A latch pendulum has to swing freely on a screw that is done up tight. Design the bearing between them.

The pendulum is a steel plate 4.5 mm thick with an 8 mm bore. An M5 button head screw, head 9.5 mm across with a small fillet beneath, holds it to a steel block at 2 N m. Datum is the floor of a recess in that block, 13 mm round at the pivot and 5.5 mm deep. The recess's flanks stop the swing, so most of the pendulum's thickness must stay inside. A fixed cam face lies 0.7 mm behind the datum, and the pendulum should pass it with about 2 mm of air.

The pivot sees up to 200 N. It is packed with damping grease at assembly and gets no other care. 30 a year.

The screw must clamp something other than the pendulum, so this is a flanged sleeve slightly longer than the plate is thick. At 4.8 mm against 4.5, the screw head lands on the sleeve and the pendulum keeps 0.3 mm of end play.

It is turned from phosphor bronze, which runs well against steel. The outside is 7.94 mm, for 0.06 mm of play in the bore with room for grease. The pressure is 200 / (7.94 × 4.5) = 5.6 MPa.

The flange is 12 mm across, so it drops into the 13 mm recess. Its 1.5 mm thickness sets the pendulum 2.2 mm clear of the cam and still leaves 4 mm of the plate between the stopping flanks.

The 5.2 mm bore opens to 5.9 at the mouth. Otherwise the fillet under the screw's head would ride on the edge.

The part in CadQuery (millimetres):

```python
"""Pendulum sleeve; z = 0 is the flange's face under the pendulum, 1.5 in front of the recess floor, and z points to the screw's head."""

import cadquery as cq

PIVOT_SLEEVE_D, PIVOT_SLEEVE_L = 7.94, 4.8  # packed with damping grease
PIVOT_SLEEVE_BORE, PIVOT_SLEEVE_MOUTH = 5.2, 5.9  # the mouth clears the fillet under the screw's head
PIVOT_FLANGE_D, PIVOT_FLANGE_T, PIVOT_SLEEVE_LEAD = 12, 1.5, 0.2

sleeve = (
    cq.Workplane("XY")
    .circle(PIVOT_FLANGE_D / 2)
    .extrude(-PIVOT_FLANGE_T)
    .faces(">Z")
    .workplane()
    .circle(PIVOT_SLEEVE_D / 2)
    .extrude(PIVOT_SLEEVE_L)
    .faces(">Z")
    .edges()
    .chamfer(PIVOT_SLEEVE_LEAD)
    .faces(">Z")
    .workplane()
    .cskHole(PIVOT_SLEEVE_BORE, PIVOT_SLEEVE_MOUTH, 90)
)

result = sleeve
```
